Each arm of a toy robot hangs on one of these, 400,000 a year. From the joint's face outward it must hold together a cap wall (0 to 1.6 mm) and a hollow arm's wall (1.6 to 3.2 mm), both with a 5.15 mm square hole, and make them turn as one; the arm is closed round it from front and rear. Inward it turns, greased, in a 5.2 mm acetal bore 6.4 mm deep, beyond which a spring of 5.6 mm inside diameter, 5.5 mm long under 12 N, has to draw the arm against the joint; the arm is posed by hand with 75 N·mm and may be pulled with 90 N.

The arm closes round this piece, so it can have a head that no pull brings through the hole: 9 mm square, 1.6 mm thick, just inside the arm's wall. Next to it a 5 mm square keys arm and cap together. Posing twists that square to about 75 / (0.208 x 5³) = 3 MPa.

Inward the square becomes a round shank, 5 mm and slightly tapered, which turns in the bore and guides the spring. It ends 11.9 mm in, exactly where the compressed spring does, so a washer-headed screw driven home there sets the spring's length without any adjusting.

The screw hole runs right through and is formed by a pin from each end, narrowest in the middle at 1.95 mm. At the shank's tip the screw's 2.6 mm thread leaves 12.3 mm², so a 90 N pull gives at most 7.3 MPa.

Moulded acetal suits both jobs: greased, it slides with little wear even in a bore of acetal, and holds a thread-forming screw well.

CAD program (build123d, mm):

```python
"""Shoulder stub."""

import math
from functools import cache
from build123d import *

WALL = 1.6
BORE_DRAFT = 0.6  # degrees, on the shank and the screw hole
SHELL_SCREW = dict(d=2.6, length=8, head=4.9, high=2.1, pilot=2, clear=2.9, boss=5.2)
SHOULDER_X = 42
STUB, STUB_HEAD, STUB_END_X = 5, 9, 30.1


def peg(at, way, d, length, draft=0.0):
    """A round pin of diameter d at its start; it narrows by the draft, or widens if that is negative."""
    plane = Plane(origin=at, z_dir=way)
    if not draft:
        return Solid.make_cylinder(d / 2, length, plane)
    return Solid.make_cone(d / 2, d / 2 - length * math.tan(math.radians(draft)), length, plane)


def grown(points, by):
    """The closed outline moved outward."""
    turn = math.copysign(1, sum(a[0] * b[1] - a[1] * b[0] for a, b in zip(points, points[1:] + points[:1])))
    out = []
    for a, p, b in zip(points[-1:] + points, points, points[1:] + points[:1]):
        s, t = (Vector(p) - Vector(a)).normalized(), (Vector(b) - Vector(p)).normalized()
        move = (s + t) * (turn * by / (1 + s.dot(t)))
        out.append((p[0] + move.Y, p[1] - move.X))
    return out


def outline(points, plane, level, smooth=False):
    spots = [plane.from_local_coords((u, v, level)) for u, v in points]
    return Wire([Edge.make_spline(spots, periodic=True)]) if smooth else Wire.make_polygon(spots)


def prism(points, plane, start, end, draft=0.0, grow=0.0, smooth=False):
    """An outline on the plane, drawn out from start to end; it narrows by the draft on the way."""
    first = outline(grown(points, grow), plane, start, smooth)
    if not draft:
        return Solid.extrude(Face(first), plane.z_dir * (end - start))
    last = grown(points, grow - abs(end - start) * math.tan(math.radians(draft)))
    if smooth:
        return Solid.make_loft([first, outline(last, plane, end, smooth)], ruled=True)
    low, high = ([plane.from_local_coords((u, v, w)) for u, v in ring] for ring, w in ((grown(points, grow), start), (last, end)))
    sides = [Face(Wire.make_polygon([low[k - 1], low[k], high[k], high[k - 1]])) for k in range(len(low))]
    return Solid(Shell([Face(first), Face(Wire.make_polygon(high)), *sides])).fix()


def turned(points, axis=Axis.Z):
    """A solid of revolution from a closed outline of (radius, place along the axis)."""
    plane = Plane(origin=axis.position, z_dir=axis.direction)
    return Solid.revolve(Face(Wire.make_polygon([plane.from_local_coords((r, 0, w)) for r, w in points])), 360, axis)


def flats(sides, across, turn=0):
    """The corners of a regular polygon, from its size across the flats."""
    radius = across / 2 / math.cos(math.pi / sides)
    return [(radius * math.cos(a), radius * math.sin(a)) for a in (math.radians(turn + k * 360 / sides) for k in range(sides))]


def bore(d, low, high, lead=0.25, draft=0.0):
    """A hole along z with a lead-in at both mouths; with draft it widens from its middle."""
    r = d / 2 + (high - low) / 2 * math.tan(math.radians(draft))
    waist = [(d / 2, (low + high) / 2)] if draft else []
    return turned([(0, low), (r + lead, low), (r, low + lead), *waist, (r, high - lead), (r + lead, high), (0, high)])


STUB_HEAD_X, STUB_IN = 2 * WALL + 0.1, SHOULDER_X - STUB_END_X


@cache
def make_shoulder_stub():
    """Its head lies inside the arm and its square keys arm and cap together. Its shank turns in the joint's bore, beyond which a spring under its screw draws the arm against the joint."""
    with BuildPart() as stub:
        add(prism(flats(4, STUB, 45), Plane.XY, STUB_HEAD_X + 0.5, 0.3, 0.5, 0.04))
        add(prism(flats(4, STUB_HEAD, 45), Plane.XY, STUB_HEAD_X, STUB_HEAD_X + WALL))
        add(peg((0, 0, 0.5), (0, 0, -1), STUB, STUB_IN + 0.5, BORE_DRAFT))
        add(bore(SHELL_SCREW["pilot"] - 0.05, -STUB_IN, STUB_HEAD_X + WALL, draft=BORE_DRAFT), mode=Mode.SUBTRACT)
    return stub.part


result = make_shoulder_stub()
```
